This panel closes one side of the air duct between a generator set's cooling cores and its fan. The opposite side takes the same piece, given half a turn about the fan's axis: 800 a year.

Datum: x = 0 on the row of bolts in the core's side plate, running toward the engine; z = 0 at the fan's axis. All bolts are M8.
- Side plate, inside the panel, ends at x = 23: bolts at x = 0, z = 0, ±276, ±550.
- Duct roof and floor, with flanges inside the panel and outer faces at z = ±587: bolts at (65, ±568), (170, ±555), (266, ±568).
- Fan guard, outside the panel, from x = 280 onward: bolts at x = 293, z = 0, ±450. It hangs about 200 N on them. They go in from outside and cannot be held from within.
- One more M8 thread at (59, 397).

Fan pressure is up to 500 Pa. Warm, dusty air.

Nothing here needs a bend: roof, floor and side plate bring their own flanges, and the panel simply closes over them. So it is a flat blank of 2 mm DC01, 335 × 1,174, laser cut and powder coated.

Pressure is easy to carry. Across the 335 mm width, 0.0005 N/mm² gives 7 N mm per mm of height and about 10 MPa, with roughly 0.6 mm of bulge.

The guard's bolts cannot be held from inside, so weld nuts sit behind those three holes and behind the single one at (59, 397). The other eleven are plain holes, since their threads belong to the neighbours. The plain ones are 10 mm for M8, and need that play, because three separate assemblies meet here and their errors add up. The four with weld nuts are 10.5 mm, with 0.1 mm over allowed and nothing under: the collar of an M8 hexagon weld nut (DIN 929) measures 10.5 mm and does not enter a 10 mm hole. The collar fills its hole, so the width gives the bolt no play; for the guard's bolts that has to lie in the guard's own holes, and 10 mm is asked of its designer.

The panel reaches 27 mm past the first bolt row and 15 mm past the last. Corners have a 3 mm radius for safe handling.

The part in CadQuery (millimetres):

```python
"""Shroud side. The brief's x = 0 lies at x = -420 here; y = 0 is the inner face, and -y points outward."""

import cadquery as cq

SIDES = (-1, 1)  # lower end, upper end
SHEET_T = 2
SHROUD_X = (-447, -112)
SHROUD_Z = 587
SHROUD_BOLTS = [(-420, z) for z in (-550, -276, 0, 276, 550)]
ROOF_BOLTS = [(-355, 568), (-250, 555), (-154, 568)]
STAY_BOLT = (-361, 397)
GUARD_BOLTS = [(-127, z) for z in (-450, 0, 450)]
NUT_HOLE = 10.5  # for the collar of an M8 weld nut, DIN 929; +0.1, -0


def both_ends(places):
    return [(x, s * z) for s in SIDES for x, z in places]


panel = (
    cq.Workplane("XZ")
    .center(sum(SHROUD_X) / 2, 0)
    .rect(SHROUD_X[1] - SHROUD_X[0], 2 * SHROUD_Z)
    .extrude(SHEET_T)
    .edges("|Y")
    .fillet(3)
)
holes = (
    cq.Workplane("XZ")
    .pushPoints(SHROUD_BOLTS + both_ends(ROOF_BOLTS))
    .circle(10 / 2)
    .extrude(SHEET_T)
)
nut_holes = (
    cq.Workplane("XZ")
    .pushPoints(GUARD_BOLTS + [STAY_BOLT])
    .circle(NUT_HOLE / 2)
    .extrude(SHEET_T)
)

result = panel.cut(holes).cut(nut_holes)
```
